- Upright of a robot's stand; four stand at the corners of a 350 mm square.
- It fills the 488 mm between a foot plate and the top plate, and is fixed to both.
- Flat ties and thin side panels join its outer faces, so these must be flat.
- Two M20 threads run right through the top plate above it. Their centres lie up to 50 mm from the leg's axis, measured along either side, and the tap must run out freely.
- Worst loads, both from crashes of the arm: 80 kN of push along the leg, or 20 kN sideways at its top, along the square's diagonal.
- 1,600 a year, for a damp workshop floor.

Flat outer faces and free space under the threads both point to square tube. I take S235, 140 × 140 × 6, and saw it to 488 mm with square ends; nothing else is done to it before welding.

An M20 thread 50 mm off the axis reaches out to 60 mm. The tube's inside reaches 64, so the tap clears the wall by 4 mm.

Held at both ends, the leg bends with 20 kN × 488 / 2 = 4.9 kN m. Across the diagonal its section modulus is about 98,000 mm³, which gives 50 MPa. The push of 80 kN on 3,120 mm² adds 26 MPa if both ever came together. Against a yield of 235 MPa that leaves the stand stiff, which matters more to a robot than strength.

CAD program (CadQuery, mm):

```python
"""Leg."""

import cadquery as cq

STAND_H = 540  # floor to the base's seat
TOP_T = 27
FOOT_T = 25
LEG = 140
LEG_WALL = 6
LEG_R = 12
LEG_L = STAND_H - TOP_T - FOOT_T

bore = (
    cq.Workplane("XY")
    .rect(LEG - 2 * LEG_WALL, LEG - 2 * LEG_WALL)
    .extrude(LEG_L)
    .edges("|Z")
    .fillet(LEG_R - LEG_WALL)
)

result = (
    cq.Workplane("XY")
    .rect(LEG, LEG)
    .extrude(LEG_L)
    .edges("|Z")
    .fillet(LEG_R)
    .cut(bore)
)
```
